This cover closes the outer face of a mower's drive wheel and must come off whenever the wheel nut is undone. Heights count outward from the wheel's middle plane. The wheel has a 3 mm web in that plane with six slots, each 4 mm radially by 13 mm, on a radius of 82.3 mm. Midway between the slots, ribs offer seats at a height of 16 mm from a radius of 78 mm outward. The axle ends at 15.5 mm and the tyre's face lies at 21 mm. The cover also carries a coloured ring of 162 mm bore, whose underside lies at 18.5 mm. It meets sun, wet grass and knocks, and 40,000 are needed a year.

The cap has to hold without tools and still come off, so it gets six snap hooks that reach through the web's slots. Each is about 10 mm wide, 2 mm thick and some 18 mm long. It bends by 0.8 mm on the way in, a strain of about 1.5 × 2 × 0.8 / 18² = 0.7%, which ASA takes repeatedly. The holding faces slope at 45°, so a firm pull frees them.

ASA also keeps its colour in the sun. The face is a shallow dish 2.5 mm thick. At the centre its back lies at 17 mm, 1.5 mm clear of the axle, and its rim ends at 20.5 mm, just behind the tyre's face, which takes the knocks.

A flange at 18.5 mm carries the coloured ring and rests on the wheel's ribs. Between the hooks the skirt is cut away, so the hooks bend singly.

CAD program (CadQuery, mm):

```python
"""Hub cap."""

import math
import cadquery as cq

WALL = 3
RING_R, CAP_HOOKS, CAP_SEAT = (81, 91), 6, 16


def polar(radius, degrees):
    return radius * math.cos(math.radians(degrees)), radius * math.sin(math.radians(degrees))


rim, seat, catch = RING_R[0] - 0.3, CAP_SEAT, -WALL / 2 - 0.1
dish = [(0, 19.5), (24, 18.7), (44, 16.4), (58, 15.2), (70, 17.2), (77.5, 20.5)]
back = [(r, z - 2.5) for r, z in dish]
cap = (
    cq.Workplane("XZ")
    .spline(dish, tangents=[(1, 0), (1, 0.55)])
    .polyline([dish[-1], (rim - 0.1, 20.5), (rim, seat + 2.5), (83.9, seat + 2.5), (84.2, catch + 0.1), (85.1, catch - 0.8),
               (85.1, catch - 1.3), (83.6, catch - 4), (82.3, catch - 4), (81.8, seat), (78.6, seat), back[-1]])
    .spline(back, tangents=[(1, 0), (1, 0.55)])
    .moveTo(*back[0])
    .lineTo(*dish[0])
    .wire()
    .revolve(360, (0, 0, 0), (0, 1, 0))
)

# the skirt is cut away between the six hooks, whose ramps of 45 degrees let the cap be prised off
gap = [polar(60, 5), (88, 5.2), polar(100, 30), polar(math.hypot(88, 5.2), 60 - math.degrees(math.atan2(5.2, 88))), polar(60, 55)]
core = cq.Workplane("XY", origin=(0, 0, catch - 10)).circle(80).extrude(40)
cutter = (
    cq.Workplane("XY", origin=(0, 0, seat))
    .polyline(gap)
    .close()
    .extrude(catch - 5 - seat, taper=-0.6)
    .cut(core)
)
for k in range(CAP_HOOKS):
    cap = cap.cut(cutter.rotate((0, 0, 0), (0, 0, 1), 360 * k / CAP_HOOKS))

result = cap
```
